Background: a column on a machine frame works upright or leaning back 15 degrees, and folds back to 75 degrees for transport. A plate on each side of it carries the pivot and fixes the angle.

Requirements, from the pivot axis:
- An M8 pivot bolt passes through.
- The column carries an M8 lock screw 98 mm up and 20 mm behind its centreline. It must be held positively every 15 degrees from upright to 75.
- The frame's top is 35 mm below. An 8 mm floor plate stands on it, from 45 mm in front to 112 mm behind, and is joined to this part along its edge.
- The lock screw loads the plate with 1.9 kN. Side load on the column adds 3.9 kN, up or down, at the pivot.
- 16 a year, indoors.

The lock screw travels on a radius of √(98² + 20²) = 100 mm, so the plate is a quarter sector about the pivot. Six separate 8.5 mm holes lie on that radius, 15 degrees apart. A single slot would hold only by friction; a hole holds the screw in shear.

The rim is at 112 mm, which leaves 7.7 mm of steel outside each hole. Neighbouring holes are 26 mm apart, so 17.6 mm remains between them. The foot runs from 45 mm in front to 112 mm behind and down to the frame, to give the full length of the floor plate for welding. Only the inside fillet is left out from 30 to 70 mm behind the pivot, where the column's foot comes within 1 mm of the floor plate at 75 degrees.

5 mm S235 is enough. The pivot also takes the reaction to the lock screw's load, so its 8 mm bolt carries at most 3.9 + 1.9 = 5.8 kN: 5,800 / 40 = 145 MPa in bearing, against a yield of 235 MPa. The lock screw gives 47 MPa. Laser cutting makes outline and holes in one go. The 0.5 mm play at the lock screw allows about 0.3 degrees until it is tightened.

The part in build123d (millimetres):

```python
"""Sector plate."""

import math
from build123d import *

def polar(radius, angle):
    return (radius * math.cos(math.radians(angle)), radius * math.sin(math.radians(angle)))


CELL = 40
STEEL_T = 5
PLATE_R = 2
PIVOT_H = 35
PIVOT_HOLE = 8.3
SECTOR_R, SECTOR_FRONT = 112, 45
LOCK_Z = 98
LOCK_HOLE = 8.5
LOCK_R, LOCK_LEAD = math.hypot(LOCK_Z, CELL / 2), math.degrees(math.atan2(CELL / 2, LOCK_Z))
LEAN = 15  # one index hole back from upright; both lock screws stand in holes and hold the column in shear
INDEX_TILTS = range(0, 90, LEAN)  # it works upright or at LEAN; the other holes fold it for transport, by two people, unloaded and with the lift down


def circles(points, d):
    with Locations(*points):
        Circle(d / 2, mode=Mode.SUBTRACT)


with BuildPart() as plate:
    with BuildSketch(Plane.XZ) as outline:
        with BuildLine():
            Polyline((0, SECTOR_R), (-SECTOR_FRONT, SECTOR_R), (-SECTOR_FRONT, -PIVOT_H), (SECTOR_R, -PIVOT_H), (SECTOR_R, 0))
            CenterArc((0, 0), SECTOR_R, 0, 90)
        make_face()
        fillet(outline.vertices().sort_by_distance((-SECTOR_FRONT, SECTOR_R, 0))[0], PLATE_R)
        circles([(0, 0)], PIVOT_HOLE)
        circles([polar(LOCK_R, 90 - LOCK_LEAD - tilt) for tilt in INDEX_TILTS], LOCK_HOLE)
    extrude(amount=STEEL_T / 2, both=True)

result = plate.part
```
